The crane's bridge needs a plate at the end away from its motor, to tie two cross rails to the wheels that carry it.

Datum: the front cross rail's centre, with distances given back and up. The rails are 12 mm bars tapped M6, at (0, 0) and (86, 0). The idler's stub axle, at (-14, 122), has a pilot 7.95 mm in diameter and 2.5 mm long, and is drawn tight by an M4 screw and washer from the other side. The drive shaft's flanged bush, 10 mm outside, is at (102, 122). A screw that stops the wheels from jumping needs an M5 clinch nut at (44, 92), in a 6.4 mm hole.

The plate's edges also stop the bridge. Two 16 mm buffers, centred 67 up, have faces 599 mm apart, and the bridge travels 368 mm between them. At the front stop the datum is 58 mm behind the buffer. The wheels carry up to 46 N, 17 mm outside the plate. 400 a year.

All of these interfaces lie in one plane, so a flat plate does the job. I laser cut it from DC01 and ream the holes that place the axle and bush, because a laser edge isn't round enough for them. Then it is zinc plated.

The thickness is 3 mm. It holds the axle's 2.5 mm pilot with 0.5 mm to spare, so the washer clamps on the plate and not on the axle. The load is small: 46 N x 17 mm is 0.8 N m.

The length follows from the stops: 599 - 368 = 231 mm, with the front edge 58 mm ahead of the datum and the rear edge 173 mm behind it. Both edges are straight where the buffers meet them. Below, the outline tapers in to the two rails, where 6.6 mm holes give the M6 screws some play. The axle hole is 8 mm, the bush's 10 mm. All corners are rounded.

The model, in build123d:

```python
"""Far end plate."""

import math
from build123d import *

CLEAR = {2: 2.4, 2.9: 3.2, 3: 3.4, 3.5: 3.9, 4: 4.5, 5: 5.5, 6: 6.6, 8: 9}  # clearance holes
CLINCH = {3: (4.2, 6.3, 1.5), 4: (5.4, 7.9, 2), 5: (6.4, 8.7, 2)}  # self-clinching nuts: hole, body, height


def drill(d, places, reach):
    """Holes along Z of each place, reach to either side of it. Threads are drawn at their major diameter."""
    with Locations(*places) as spots:
        tools = [spot * Solid.make_cylinder(d / 2, 2 * reach, Plane.XY.offset(-reach)) for spot in spots.locations]
    add(tools, mode=Mode.SUBTRACT)


def rounded(corners, inset=0.0, z=0.0):
    """The face inside corners (x, y, radius), drawn in by inset."""
    runs = []
    for before, (x, y, *radius), after in zip(corners[-1:] + corners[:-1], corners, corners[1:] + corners[:1]):
        here = Vector(x, y, z)
        a, b = (here - Vector(*before[:2], z)).normalized(), (Vector(*after[:2], z) - here).normalized()
        turn = math.atan2(a.cross(b).Z, a.dot(b))
        here += Vector(0, 0, 1).cross(a + b) * (inset / (1 + a.dot(b)))
        r = radius[0] - inset * math.copysign(1, turn) if radius and radius[0] else 0
        reach = r * math.tan(abs(turn) / 2)
        runs.append([here - a * reach, here + (b - a).normalized() * r * (1 / math.cos(turn / 2) - 1), here + b * reach] if r > 0 else [here])
    edges = []
    for run, following in zip(runs, runs[1:] + runs[:1]):
        edges += [Edge.make_three_point_arc(*run)] if len(run) > 1 else []
        edges += [Edge.make_line(run[-1], following[0])] if (run[-1] - following[0]).length > 1e-6 else []
    return Face(Wire(edges))


WORM_GEAR_MOTOR_SHAFT = 8  # output shaft's diameter
FLANGED_BUSH_OD = 10  # housing bore
DEPTH = 675
TUBE = 30
REAR = DEPTH - TUBE
HEADER = 1742
HOME_Y = 133
BRIDGE_TRAVEL = 368
OVERRUN = 3
BUFFER = (16, 8)
RAIL_D = 12
FIXED_Z = 1792
CROSS_Z = 1690
SHAFT_D = WORM_GEAR_MOTOR_SHAFT
HUB_L = 8
WHEEL_L = 23
VEE_APEX = 11.5
WHEEL_GAP = 1.5
GROOVE_Z = (HUB_L + WHEEL_L) / 2
WHEEL_RISE, WHEEL_OUT = VEE_APEX + RAIL_D / 2 * math.sqrt(2), WHEEL_GAP + GROOVE_Z
END_T = 3
END_LOW = 1678
END_HIGH = 1836
END_FRONT, END_BACK = TUBE + BUFFER[1] - HOME_Y + OVERRUN, REAR - BUFFER[1] - HOME_Y - BRIDGE_TRAVEL + OVERRUN  # these edges stop on the header rails' buffers
END_SHOULDER = 113
AXLE_Z = FIXED_Z + WHEEL_RISE
IDLER_V, DRIVE_V, CATCH_V, CATCH_Z = -48, 68, 10, 1782
PLATE_T = 3
WINCH_V = -14
REAR_V = 32
RAIL_VS = (WINCH_V - PLATE_T - WHEEL_OUT, REAR_V + PLATE_T + WHEEL_OUT)


def end_plate():
    """X runs back, Y up from the floor and Z outward; the datum, the front cross rail's centre, is at (-34, 1690)."""
    with BuildPart() as plate:
        with BuildSketch():
            add(rounded([(RAIL_VS[0] - 14, END_LOW, 10), (RAIL_VS[1] + 14, END_LOW, 10), (END_BACK, 1735, 20), (END_BACK, HEADER + TUBE, 20), (END_SHOULDER, END_HIGH, 6),
                         (END_FRONT, END_HIGH, 6), (END_FRONT, 1735, 20)]))
        extrude(amount=END_T)
        drill(CLEAR[6], [(v, CROSS_Z) for v in RAIL_VS], 4)
        drill(SHAFT_D, [(IDLER_V, AXLE_Z)], 4)
        drill(CLINCH[5][0], [(CATCH_V, CATCH_Z)], 4)
    return plate.part


with BuildPart() as plate:
    add(end_plate())
    drill(FLANGED_BUSH_OD, [(DRIVE_V, AXLE_Z)], 4)

result = plate.part
```
